A servo motor's rear shield is an open box with the angle sensor inside. This lid closes it and comes off for service. Heights run outward from the shield's rear face.

1. The rear face is 71 mm square, with corners stepped in to 26 mm from the middle. The wall is 2.8 mm thick, so the opening is 65.4 mm across the flats.
2. Four M3 threads on a 72 mm circle, at 59 degrees from horizontal and every 90 from there, seen from the rear. They sit in bosses that are flush with the face and reach into the opening, to 3.4 mm inward of each thread's axis.
3. A flat rubber gasket, 1 mm thick with 5 mm screw holes, lies between. It must be squeezed to 0.8 mm, however hard the screws are tightened.
4. The sensor is 36 mm across, central, and ends 0.1 mm below the face.
5. Nothing may stand more than 5 mm above the face, screw heads included.
6. Protection IP54, housing up to 100 °C.
7. Quantity: 10,000 a year.

The squeeze decides the underside. Round each screw a collar 4.8 mm across and 0.8 mm high passes through the gasket's hole and lands on the shield. The collars take the screws' force, and the rubber is always pressed from 1 to 0.8 mm.

The plate is 3.2 mm thick, so the lid ends 4 mm above the face and leaves 0.9 mm over the sensor. M3 countersunk heads sink into it. Its outline follows the shield's, corner steps included, with 3 degrees of draft and a rounded upper edge.

Four tabs, 10 mm long and 1.6 mm thick, reach into the opening with 0.2 mm of play a side and centre the lid while the screws go in.

Collars, tabs, countersinks and screw holes all lie along one axis, so A380 die-cast in a plain two-part die gives the finished shape without machining. Straight screw holes would drag on the die's pins over 2.3 mm, so they have 2.5 degrees of draft: 3.4 mm across at the collar's end, 3.6 mm at the countersink.

The part in build123d (millimetres):

```python
"""Rear cover. z points outward from the plate's underside, which lies 0.8 mm above the shield's rear face."""

import math
from build123d import *

HALF = 36
EDGE_R, ROOT_R = 2, 1.5
REAR_STEP = 26.5
REAR_FACE = 176
LENGTH = 180
TIE_CIRCLE = 72
TIE_ANGLE = 59
REAR_TAPER = 0.5
REAR_WALL = 2.8
GASKET_SQUEEZED = 0.8
COVER_STOP_D = 4.8
COVER = LENGTH - REAR_FACE - GASKET_SQUEEZED
COVER_TAB = (10, 1.6, 2.4)
M3_HOLE = 3.4  # at the collar's end
HOLE_DRAFT = 2.5  # degrees, opening toward the countersink
UNDER_ZERO = (Align.CENTER, Align.CENTER, Align.MAX)


def polar(r, angle):
    return r * math.cos(math.radians(angle)), r * math.sin(math.radians(angle))


TIE_HOLES = [polar(TIE_CIRCLE / 2, TIE_ANGLE + 90 * k) for k in range(4)]


def stepped_square(z, half, step, fall=0):
    """The lid's outline: a square whose corners are stepped in; fall would slope the steps and is 0 here."""
    corner = [(half, step - fall), (step, step), (step, half)]
    upper = [*corner, *[(-x, y) for x, y in corner[::-1]]]
    with BuildSketch(Plane.XY.offset(z)) as section:
        with BuildLine():
            FilletPolyline(*upper, *[(-x, -y) for x, y in upper], radius=[EDGE_R, ROOT_R, EDGE_R] * 4, close=True)
        make_face()
    return section.sketch


half, step = HALF - REAR_TAPER, REAR_STEP - REAR_TAPER
length, width, height = COVER_TAB
with BuildPart() as cover:
    extrude(stepped_square(0, half, step), COVER, taper=3)
    fillet(cover.edges().group_by(Axis.Z)[-1], 0.9)
    with BuildSketch(Plane.XY):  # tabs that pilot it in the shield
        with PolarLocations(half - REAR_WALL - 0.2 - width / 2, 4):
            RectangleRounded(width, length, 0.6)
    extrude(amount=-height, taper=6)
    with Locations(*TIE_HOLES):  # collars that take the screws' force and set the gasket's squeeze
        Cone(COVER_STOP_D / 2 - 0.05, COVER_STOP_D / 2, GASKET_SQUEEZED, align=UNDER_ZERO)
    with Locations(*[(*p, COVER) for p in TIE_HOLES]):
        CounterSinkHole(M3_HOLE / 2, 3.4, COVER, 90)
        depth = COVER + GASKET_SQUEEZED  # the drafted hole goes on through the collar
        Cone(M3_HOLE / 2, M3_HOLE / 2 + depth * math.tan(math.radians(HOLE_DRAFT)), depth, align=UNDER_ZERO, mode=Mode.SUBTRACT)

result = cover.part
```
